Drive reaches the rear axle of a small robot car through this gear, which meshes with a 56-tooth wheel of module 0.5 and 20 degrees pressure angle, 21.5 mm away. Take the inboard face of the axle's right bearing as datum: the mating teeth lie from 2 to 7 mm inboard of it. The gear also holds the axle endways by resting on that bearing's inner ring, 5.75 mm in outside diameter; the outer ring begins at 7.25 mm and must not be touched. The axle measures 4.99 mm and has a flat, 2 mm from its axis and 5 mm long, centred 9.5 mm from the datum. Teeth carry 54 N when the motor stalls, run dry at 336 rpm, and must come off with a hex key. We make 3,000 a year.

A 21.5 mm centre distance at module 0.5 means 86 teeth in the pair, so this gear has 30. I turn it from brass C360 bar and hob it; brass cuts cleanly and runs dry at this speed. With teeth 5 mm wide, the stall load gives 54 / (5 x 0.5 x 0.36) = 60 MPa at the root. Each tooth is cut 0.06 mm thin for backlash.

A 2 mm nose bridges the gap to the bearing and is chamfered to 6.2 mm at its end, so it meets the inner ring and stays clear of the outer one.

On the other side a 12 mm hub, 5 mm long, carries an M3 set screw over the axle's flat. The hub is smaller than the 13.75 mm root diameter, so the hob runs out freely above it, and its wall still gives the screw 3.5 mm of thread.

CAD program (build123d, mm):

```python
"""Axle gear.

The origin lies on the axis at the teeth's outboard face, 2 mm inboard of the bearing's inboard face; z points inboard, so the nose lies below z = 0.
"""

import math
from build123d import *

UP = (Align.CENTER, Align.CENTER, Align.MIN)
MODULE = 0.5
AXLE_TEETH = 30
PRESSURE_ANGLE, BACKLASH = 20, 0.06  # backlash taken off each gear
GEAR_W, GEAR_L, GEAR_CHAMFER, BORE_CHAMFER = 5, 10, 0.3, 0.2
AXLE_HUB_D = 12
GEAR_SCREW_Z = (GEAR_W + GEAR_L) / 2
GEAR_X = -32  # inboard face of both rings of teeth, from the car's middle; minus is to the right
AXLE_D = 5
AXLE_L = 103
REAR_BEARING = (AXLE_D, 8, 2.5)  # MF85: bore, outside, width
COUPLING_BORE_L = 10
COUPLING_X = AXLE_L / 2 - COUPLING_BORE_L
NOSE_D = 6.2
GEAR_NOSE_D, GEAR_NOSE_L = NOSE_D + 2 * GEAR_CHAMFER, COUPLING_X - REAR_BEARING[2] + GEAR_X - GEAR_W


def outline(corners):
    """A face through the corners; a third number is that corner's radius."""
    with BuildSketch() as shape:
        Polygon(*[corner[:2] for corner in corners], align=None)
        for x, y, *radius in corners:
            if radius:
                fillet(shape.vertices().sort_by_distance((x, y, 0))[0], radius[0])
    return shape.sketch


def turned(corners):
    """A half section, radius and height, ready to revolve about z."""
    return Plane.XZ * outline(corners)


def gear_teeth(teeth):
    """Involute teeth, one of them centred on +x."""
    pitch = MODULE * teeth / 2
    base, tip, root = pitch * math.cos(math.radians(PRESSURE_ANGLE)), pitch + MODULE, pitch - 1.25 * MODULE

    def involute(radius):
        angle = math.acos(min(base / radius, 1))
        return math.tan(angle) - angle

    def flank(tooth, way, radius):
        half = (math.pi * MODULE / 2 - BACKLASH) / (2 * pitch) + involute(pitch) - involute(radius)
        angle = 2 * math.pi * tooth / teeth + way * half
        return radius * math.cos(angle), radius * math.sin(angle)

    with BuildSketch() as wheel:
        with BuildLine():
            for tooth in range(teeth):
                for way in (-1, 1):
                    ThreePointArc(*[flank(tooth, way, radius) for radius in (root, pitch, tip)])
                RadiusArc(flank(tooth, -1, tip), flank(tooth, 1, tip), -tip)
                RadiusArc(flank(tooth, 1, root), flank(tooth + 1, -1, root), -root)
        make_face()
    return wheel.sketch


teeth = AXLE_TEETH
hub_d = AXLE_HUB_D
bore = AXLE_D
nose = GEAR_NOSE_L

c = GEAR_CHAMFER
with BuildPart() as wheel:
    extrude(gear_teeth(teeth), amount=GEAR_W)
    if nose:
        revolve(turned([(0, 0), (GEAR_NOSE_D / 2, 0), (GEAR_NOSE_D / 2, c - nose), (NOSE_D / 2, -nose), (0, -nose)]), Axis.Z)
    revolve(turned([(0, GEAR_W), (hub_d / 2, GEAR_W), (hub_d / 2, GEAR_L - c), (hub_d / 2 - c, GEAR_L), (0, GEAR_L)]), Axis.Z)
    Hole(bore / 2)
    chamfer(wheel.edges().filter_by(GeomType.CIRCLE).filter_by(lambda e: abs(e.radius - bore / 2) < 0.01 and e.is_closed), BORE_CHAMFER)
    with Locations(Location((0, 0, GEAR_SCREW_Z), (0, 90, 0))):  # M3 set screw
        Cylinder(1.5, hub_d, align=UP, mode=Mode.SUBTRACT)

result = wheel.part
```
